- Guards each end of a 30 kg greenhouse robot against trolleys, and serves as a handhold for lifting.
- Datum: robot's centre, x across, y lengthwise, z from the ground.
- Fixed from below to the floor pan's underside, z = 112, by four M5 screws at x = ±35, y = 176 and 194.
- The plastic end cover behind it reaches y = 248.
- Tyres stand outside x = ±203 and reach y = 308. The bumper must stay between them and short of y = 300.
- Keep below z = 170, since light and controls sit above, and above z = 100.
- Loads: a push of 500 N spread across the bar, and a lift of 300 N at the bar.
- Wet floors, scrapes. 200 a year.

One piece of 4 mm S355, laser-cut and folded, gives foot, struts and bar without a weld. The foot lies flat under the floor pan. The struts rise outward to a bar whose outer face stands at y = 269. Its inner face, at 265, is 17 mm beyond the cover.

The push acts at about z = 157. The struts are narrowest in their upper bend, with 54 mm, but the lever there is only about 21 mm. The worst place is z = 117, with 59 mm of width in all: 500 N x 40 mm / (59 x 4² / 6) = 127 MPa. Lifting bends the foot at its outer screws: 300 N x 75 mm over 108 mm of net width gives 78 MPa.

Cut-outs between the struts save weight. The wings bend back 12 mm towards their tips, so a post glances off and doesn't hook.

The wings are the weak spot. They are 16 mm high at the root, and all 500 N on one tip would give 500 N x 34 mm / (16 x 4² / 6) = 400 MPa beside the strut, or 410 MPa with its edges rounded, and bend it. I accept a bent wing in that case.

Hands lift at the bar's edges, and the laser leaves these sharp enough to cut. So all edges of the bar and its wings are ground to a 1 mm radius before folding. The model shows the radius on the middle span, where a hand fits between the struts. S355 rusts on wet floors, so the bumper is painted after folding, and scrapes down to the steel need touching up.

The model, in FreeCAD:

```python
"""Bumper."""

import math
import FreeCAD as App
import Part
from FreeCAD import Vector

BELLY_Z = 112
SIDES = (1, -1)
BAY_X = 67
BUMPER_T, BUMPER_FOOT_Y, BUMPER_KNEE_Y, BUMPER_Y, BUMPER_KNEE_Z, BUMPER_WING_X, BUMPER_TIP = 4, 166, 216, 269, 138, 121, (147, 257)
BUMPER_HOLES = [(x, y) for x in (-35, 35) for y in (176, 194)]
GRIP_X, GRIP_Z0, GRIP_Z1, EDGE_R = 45, 144, 154, 1  # the bar's middle span, where a hand lifts
CLEAR = {3: 3.4, 4: 4.5, 5: 5.5, 6: 6.6}  # clearance holes


def holes(spots, d, through=12):
    """Round holes through a wall, at (point, axis) pairs."""
    return [Part.makeCylinder(d / 2, through, at - axis * (through / 2), axis) for at, axis in spots]


def outline(corners, radius):
    """A polygon from (point, rounded) pairs; the rounded corners get the radius."""
    joints = []
    for k, (p, rounded) in enumerate(corners):
        if not rounded:
            joints.append([p])
            continue
        a = (corners[k - 1][0] - p).normalize()
        b = (corners[(k + 1) % len(corners)][0] - p).normalize()
        half = a.getAngle(b) / 2
        reach = radius / math.tan(half)
        middle = p + (a + b).normalize() * (radius / math.sin(half) - radius)
        joints.append([p + a * reach, middle, p + b * reach])
    edges = []
    for k, joint in enumerate(joints):
        if len(joint) == 3:
            edges.append(Part.Arc(*joint).toShape())
        edges.append(Part.LineSegment(joint[-1], joints[(k + 1) % len(joints)][0]).toShape())
    return Part.Face(Part.Wire(edges))


def paired(half):
    """A symmetric outline from its half on the +x side."""
    return half + [(-p[0], *p[1:]) for p in reversed(half)]


def fold_sheet(t, *facets, corner=2):
    """Sheet metal from the sharp corners of its facets. Facets that share an edge are joined by a bend of inner radius t;
    the metal lies on the side toward which the second facet folds. Free corners are rounded."""
    facets = [[Vector(*p) for p in facet] for facet in facets]
    edges = [list(zip(facet, facet[1:] + facet[:1])) for facet in facets]
    normals = [sum((a.cross(b) for a, b in rim), Vector()).normalize() for rim in edges]
    inward = [[n.cross(b - a).normalize() for a, b in rim] for n, rim in zip(normals, edges)]
    metal, setback, bends = {}, [{} for _ in facets], []
    for j in range(1, len(facets)):
        for i in range(j):
            for m, (a, b) in enumerate(edges[i]):
                for n, (c, d) in enumerate(edges[j]):
                    along = (b - a).normalize()
                    reach = sorted((p - a).dot(along) for p in (c, d))
                    if any((p - a).cross(along).Length > 1e-4 for p in (c, d)) or min(reach[1], (b - a).Length) - max(reach[0], 0) < t:
                        continue
                    out, on = inward[i][m] * -1, inward[j][n]
                    metal.setdefault(i, normals[i] * math.copysign(1, normals[i].dot(on)))
                    angle, hinge, hollow = math.degrees(out.getAngle(on)), out.cross(on).normalize(), on.dot(metal[i]) > 0
                    metal[j] = App.Rotation(hinge, angle).multVec(metal[i])
                    setback[i][m] = setback[j][n] = (2 * t if hollow else t) * math.tan(math.radians(angle / 2))
                    bends.append((i, m, j, n, along, hinge, angle, 2 * t if hollow else -t))
    flats, solids = [], []
    for i, facet in enumerate(facets):
        flat, count = [], len(facet)
        for k, p in enumerate(facet):
            u, v, s, r = inward[i][k - 1], inward[i][k], setback[i].get((k - 1) % count, 0), setback[i].get(k, 0)
            flat.append(p + (u * (s - r * u.dot(v)) + v * (r - s * u.dot(v))) * (1 / (1 - u.dot(v) ** 2)))
        free = [k not in setback[i] and (k - 1) % count not in setback[i] and min((p - flat[k - 1]).Length, (p - flat[(k + 1) % count]).Length) > 2.5 * corner
                for k, p in enumerate(flat)]
        solids.append(outline(list(zip(flat, free)), corner).extrude(metal[i] * t))
        flats.append(flat)
    for i, m, j, n, along, hinge, angle, rise in bends:
        start = flats[i][m]
        own = [t * ((m - 1) % len(flats[i]) in setback[i]), (flats[i][(m + 1) % len(flats[i])] - start).Length - t * ((m + 1) % len(flats[i]) in setback[i])]
        other = sorted((flats[j][k % len(flats[j])] - start).dot(along) for k in (n, n + 1))
        a, b = start + along * max(own[0], other[0]), start + along * min(own[1], other[1])
        section = Part.Face(Part.makePolygon([a, b, b + metal[i] * t, a + metal[i] * t, a]))
        solids.append(section.revolve(a + metal[i] * rise, hinge, angle))
    # A face swept against its normal can give an inside-out solid.
    for solid in solids:
        if solid.Volume < 0:
            solid.reverse()
    return solids[0].multiFuse(solids[1:]).removeSplitter()


BUMPER_SCREWS = [(Vector(x, y, BELLY_Z - BUMPER_T), Vector(0, 0, -1)) for x, y in BUMPER_HOLES]

foot_z, knee = BELLY_Z - BUMPER_T, BUMPER_KNEE_Z
foot = [(x, y, foot_z) for x, y in paired([(50, BUMPER_FOOT_Y), (BAY_X, BUMPER_KNEE_Y)])]
struts = [(BAY_X, foot_z), (109, knee), (91, knee), (65, 120), (58, knee), (45, knee), (50, 117)]
slope = [(x, BUMPER_KNEE_Y + (BUMPER_Y - BUMPER_KNEE_Y) * (z - foot_z) / (knee - foot_z), z) for x, z in paired(struts)]
bar = [(45, 144), (45, knee), (58, knee), (58, 144), (88, 153), (101, 153), (91, 144), (91, knee), (109, knee), (109, 143), (113, 149),
       (BUMPER_WING_X, 149), (BUMPER_WING_X, 165), (89, 165), (51, 154)]
wing = [(BUMPER_WING_X, BUMPER_Y, 149), (*BUMPER_TIP, 153), (*BUMPER_TIP, 163), (BUMPER_WING_X, BUMPER_Y, 165)]

bumper = fold_sheet(BUMPER_T, foot, slope, [(x, BUMPER_Y, z) for x, z in paired(bar)], *[[(s * x, y, z) for x, y, z in wing] for s in SIDES])
bumper = bumper.cut(holes(BUMPER_SCREWS, CLEAR[5]))

# Rounds the grip's four edges; all other edges of bar and wings are ground to the same radius.
grip = Part.makeBox(2 * GRIP_X, BUMPER_T, GRIP_Z1 - GRIP_Z0, Vector(-GRIP_X, BUMPER_Y - BUMPER_T, GRIP_Z0))
grip = grip.makeFillet(EDGE_R, [e for e in grip.Edges if e.Length > GRIP_X])
around = Part.makeBox(2 * GRIP_X, BUMPER_T + 2, GRIP_Z1 - GRIP_Z0 + 2, Vector(-GRIP_X, BUMPER_Y - BUMPER_T - 1, GRIP_Z0 - 1))
bumper = bumper.cut(around.cut(grip)).removeSplitter()

result = bumper
Part.show(result)
```
